- Protects thin lines where they pass down through the aluminium floor of a robot arm's link. The arm has two such places, so 50 are needed a year.
- Lines: a 1.5 mm steel vacuum pipe, a 2 mm sleeved lead and, in one of the places, a 1.5 mm earth wire. They arrive along the link, turn down through the floor, and turn again into a groove under it.
- Hole, from the land's upper face down: 10 mm across for 2 mm, then 11 across for 1 mm, then the groove, 13 wide and 2 deep, which must stay free. Above the land there is room 14 across.
- Load: only the lines' own spring. The arm moves around the clock and must shed no particles on wafers.
- It is fitted from above by hand, before the lines are drawn in.

Metal edges would wear the lines' jackets, so the bush must be smooth, softer than the link, and stay put without glue. Acetal slides well and is springy enough to snap in. At 50 a year it is turned from rod and slit with a saw; a mould would not pay.

The bore is 7 mm, which takes all three lines side by side. Its upper mouth is rounded to 1.2 mm and its lower one to 1, because the lines bend at both.

A flange 13 across and 1.5 thick rests on the land. The shank is 10 across and 3 long, so it ends level with the groove's roof and leaves the groove free. Its last millimetre is a barb of 10.4 mm, which springs out in the wider part of the hole. To pass the land it closes by 0.4 in 10.4, for which it is slit; this bends the acetal by about 2%, which it bears. A slanted lead-in, starting at 9.6 mm, guides it into the hole.

A closed ring with this 1.5 mm wall would take a push of about 500 N, too much for a hand. So a slit runs through one side, from the flange to the foot, and the bush closes like a clip, at about 100 N, which is a firm push by hand. The slit is 1.4 mm wide, less than the thinnest line, so that none can lie in it. It is slanted at 45 degrees and so takes up 1.4 x 1.41 = 2.0 mm round the bush, of which the barb needs 0.4 x 3.14 = 1.3 to close. Its edges are smoothed by hand.

The bush goes in with the slit beside the lines, and the slit's top on the side to which the groove leads. There it crosses their bends, and they bear on neither of its ends.

CAD program (CadQuery, mm):

```python
"""Link bush. Its barb snaps through a link's floor; it keeps the tube and the wires off the metal."""

import cadquery as cq

POST_BORE = 7
MOUTH_RADIUS = 1.2
LINK_BUSH, BUSH_FLANGE, BUSH_BARB = (10, 3), (13, 1.5), (10.4, 1)  # diameter and length
BUSH_SLIT = 1.4  # lets the barb close; narrower than the thinnest line


def turned(profile):
    """Revolves corners (radius, z) about Z."""
    return cq.Workplane("XZ").polyline(profile).close().revolve(360, (0, 0, 0), (0, 1, 0))


inside, shank, flange = POST_BORE / 2, LINK_BUSH[0] / 2, BUSH_FLANGE[0] / 2
low, high = -LINK_BUSH[1], BUSH_FLANGE[1]
barb = [(shank - 0.2, low), (BUSH_BARB[0] / 2, low + 0.7), (BUSH_BARB[0] / 2, low + BUSH_BARB[1]), (shank, low + BUSH_BARB[1])]
bush = turned([(inside, low), *barb, (shank, 0), (flange, 0), (flange, high), (inside, high)])
bush = bush.faces("<Z").edges(cq.selectors.RadiusNthSelector(0)).fillet(1)
bush = bush.faces(">Z").edges(cq.selectors.RadiusNthSelector(0)).fillet(MOUTH_RADIUS)

# The slit's top leans toward +x, where the groove leads; its edges are smoothed by hand and drawn sharp
slit = cq.Workplane("XY").box(BUSH_SLIT, BUSH_FLANGE[0], BUSH_FLANGE[0], centered=(True, False, True))
bush = bush.cut(slit.rotate((0, 0, 0), (0, 1, 0), 45).translate((0, 0, (low + high) / 2)))

result = bush
```
